A motor beside a robot's vertical axis drives a hollow reducer on that axis. The gear wanted here sits on the reducer's input and leaves the middle free for cables.

- Datum: the input's flange face, z upward.
- Input: a spigot of 70 mm, 4 mm high, and eight M5 threads on a 106 mm circle.
- Pinion: module 2, 22 teeth, 20 degrees, case hardened and ground, 100 mm from the axis, with teeth from z = -1 to 17. They are thinned by 0.07 mm, which gives half the backlash.
- A thin ball bearing, 80 × 100 × 10 mm, steadies the gear from z = 19 to 29.
- Room: 168 mm across, up to z = 19.
- Torque on the gear: 25 N m rated, 65 N m peak. Pitch line speed 9.3 m/s, in grease.
- Backlash about 0.14 mm, since it shows at the robot's hand.
- 300 a year.

A centre distance of 100 mm with 22 teeth of module 2 leaves 78 teeth, 160 mm over the tips, which the room allows.

At 9.3 m/s the teeth must be true. Hardening after cutting would distort them and call for tooth grinding. I use 42CrMo4 bar sold hardened and tempered to 300 HB, turn it, grind bore and journal, and hob the teeth last on that bore. They then run true to the spigot. The peak force is 65 / 0.078 = 830 N on a face 16 mm wide. I put the flank pressure near 690 MPa, where this steel should last under 750. That takes the full 300 HB: bar this thick is also sold at about 225, so the order must name the hardness.

The pinion's teeth overlap the face by 1 mm at each end. Above the teeth a shoulder of 86 mm leads to the 80 mm journal, a light press fit in the bearing, so the gear is 29 mm long. The eight screws have counterbores 5.5 mm deep, which keeps their heads inside the face. Four 8 mm holes on a 134 mm circle hold it in the jig.

The model, in FreeCAD:

```python
"""Centre gear."""

import math
import FreeCAD as App
import Part
from FreeCAD import Vector

LEAD_IN = 0.5
PRESS = 0.02
CLEARANCE = {3: 3.4, 4: 4.5, 5: 5.5, 6: 6.6, 8: 9, 10: 11, 12: 13.5, 16: 17.5}


def evenly(count, start=0):
    return tuple(start + 360 * k / count for k in range(count))


GEAR_MODULE = 2
WHEEL_TEETH = 78
WHEEL_Z, WHEEL_WIDTH, WHEEL_BORE, WHEEL_CIRCLE, WHEEL_JIG_CIRCLE = 17, 16, 70, 106, 134
BACKLASH = 0.14
CENTRE_BEARING, CENTRE_BEARING_Z = (80, 100, 10), 36


def polar(r, angle, z=0):
    return Vector(r * math.cos(math.radians(angle)), r * math.sin(math.radians(angle)), z)


def on_circle(d, angles, z=0):
    return [polar(d / 2, a, z) for a in angles]


def flank(module, teeth, radius, backlash=BACKLASH):
    """Half the angle that an involute tooth (20 degrees) takes up at this radius, in degrees."""
    pitch, pressure = module * teeth / 2, math.radians(20)
    slant = math.acos(min(1, pitch * math.cos(pressure) / radius))
    return math.degrees(math.pi / 2 / teeth - backlash / 4 / pitch + math.tan(pressure) - pressure - math.tan(slant) + slant)


def spline(points):
    curve = Part.BSplineCurve()
    curve.interpolate(points)
    return curve.toShape()


def spur_outline(teeth):
    pitch = GEAR_MODULE * teeth / 2
    root, tip = pitch - 1.25 * GEAR_MODULE, pitch + GEAR_MODULE
    radii = [root + (tip - root) * k ** 1.5 / 8 for k in range(5)]
    edges = []
    for angle in evenly(teeth):
        rise, fall = ([polar(r, angle + side * flank(GEAR_MODULE, teeth, r)) for r in radii] for side in (-1, 1))
        following = polar(root, angle + 360 / teeth - flank(GEAR_MODULE, teeth, root))
        edges += [
            spline(rise),
            Part.Arc(rise[-1], polar(tip, angle), fall[-1]).toShape(),
            spline(fall),
            Part.Arc(fall[0], polar(root, angle + 180 / teeth), following).toShape(),
        ]
    return Part.Face(Part.Wire(edges))


WHEEL_LENGTH = CENTRE_BEARING_Z + CENTRE_BEARING[2] - WHEEL_Z


def centre_gear_blank():
    """The turned blank; the chamfers of the wheel run on outwards until they meet, beyond the tips of the teeth."""
    tip = GEAR_MODULE * (WHEEL_TEETH + 2) / 2
    shoulder, shoulder_z = (CENTRE_BEARING[0] + 6) / 2, CENTRE_BEARING_Z - WHEEL_Z
    journal, bore = (CENTRE_BEARING[0] + PRESS) / 2, WHEEL_BORE / 2
    profile = [
        (bore + LEAD_IN, 0),
        (tip - LEAD_IN, 0),
        (tip - LEAD_IN + WHEEL_WIDTH / 2, WHEEL_WIDTH / 2),
        (tip - LEAD_IN, WHEEL_WIDTH),
        (shoulder, WHEEL_WIDTH),
        (shoulder, shoulder_z - LEAD_IN),
        (shoulder - LEAD_IN, shoulder_z),
        (journal, shoulder_z),
        (journal, WHEEL_LENGTH - LEAD_IN),
        (journal - LEAD_IN, WHEEL_LENGTH),
        (bore + LEAD_IN, WHEEL_LENGTH),
        (bore, WHEEL_LENGTH - LEAD_IN),
        (bore, LEAD_IN),
    ]
    points = [Vector(r, 0, z) for r, z in profile]
    blank = Part.Face(Part.makePolygon(points + points[:1])).revolve(Vector(0, 0, 0), Vector(0, 0, 1), 360)
    # the seam lies in a tooth gap, so that it splits no chamfer
    blank.rotate(Vector(0, 0, 0), Vector(0, 0, 1), 180 / WHEEL_TEETH)
    return blank


teeth = spur_outline(WHEEL_TEETH).extrude(Vector(0, 0, WHEEL_LENGTH + 2))
teeth.translate(Vector(0, 0, -1))
gear = centre_gear_blank().common(teeth)

# screw holes, with counterbores for the heads
screw_angles = evenly(8, 22.5)
holes = [Part.makeCylinder(CLEARANCE[5] / 2, WHEEL_WIDTH + 1, p) for p in on_circle(WHEEL_CIRCLE, screw_angles, -0.5)]
holes += [Part.makeCylinder(10 / 2, 5.5 + 0.5, p) for p in on_circle(WHEEL_CIRCLE, screw_angles, WHEEL_WIDTH - 5.5)]
# jig holes
holes += [Part.makeCylinder(8 / 2, WHEEL_WIDTH + 1, p) for p in on_circle(WHEEL_JIG_CIRCLE, evenly(4, 45), -0.5)]
gear = gear.cut(holes)

result = gear
Part.show(result)
```
